A foam-filled tyre can't be stretched over a fixed flange, so the wheel's outer flange must come off. This part is that flange. Four wheels per robot, 800 a year.

Datum: wheel axis and the rim's outer face.
- Rim: tyre seat 216 across. Six lugs, 60 degrees apart, have M4 threads 9.5 deep at 104 radius.
- Tyre: its bead stands 0.5 proud of the rim's face and must be pressed flush. The fixed flange on the other side is 236 across.
- The tyre's side wall stands 6 proud of the rim's face; nothing may stick out more than 8.
- Load: 400 N outward from the bead when the robot turns on the spot, spread over about a sixth of the circle.
- Grit, water, kerbs. Tyres are changed with hand tools.

It is a flat ring, so it is laser-cut from 5052 sheet and needs no tool. The 6 mm thickness brings it level with the tyre's side wall.

The outside is 236, like the fixed flange, and the bore 219, which leaves a band 8.5 wide on the bead. Between two lugs that band is the weakest place. Taken as a straight beam of 114 mm under 400 N spread evenly, it sees 400 × 114 / 8 = 5,700 N mm on a section of 51 mm³: about 110 MPa, against some 190 at yield.

Six pointed tabs reach inward to 94 radius and carry the screws. Radii of 10 where they join the band keep cracks from starting there. Countersunk M4 screws lie flush, so a kerb can't shear their heads, and their cones centre the ring. About 2 mm of tab remains round each head.

The part in CadQuery (millimetres):

```python
"""Bead ring. The rim's loose flange, which lets the tyre on."""

import math
import cadquery as cq

RIM_D = 236
RIM_FLANGE = 6
SPOKES = 6
RING_BORE, LUG_TIP, LUG_BASE, LUG_SCREW_R = 219, 93, 27, 104
CLEAR = {3: 3.4, 4: 4.5, 5: 5.5, 6: 6.6, 8: 9}


def countersunk(places, d):
    return places.cskHole(CLEAR[d], 2 * 1.12 * d, 90)


ring = cq.Workplane("XY").circle(RIM_D / 2).circle(RING_BORE / 2).extrude(RIM_FLANGE)

lug = (
    cq.Workplane("XY")
    .polyline([(LUG_TIP, 0), (RING_BORE / 2 + 1, -LUG_BASE / 2), (RING_BORE / 2 + 1, LUG_BASE / 2)])
    .close()
    .extrude(RIM_FLANGE)
    .edges("|Z and <X")
    .fillet(2)
)
for k in range(SPOKES):
    ring = ring.union(lug.rotate((0, 0, 0), (0, 0, 1), 360 * k / SPOKES))

ring = (
    ring.edges("|Z")
    .filter(lambda e: abs(math.hypot(e.Center().x, e.Center().y) - RING_BORE / 2) < 0.01)
    .fillet(10)
)

ring = countersunk(
    ring.faces(">Z").workplane(origin=(0, 0, 0)).polarArray(LUG_SCREW_R, 0, 360, SPOKES), 4
)

result = ring
```
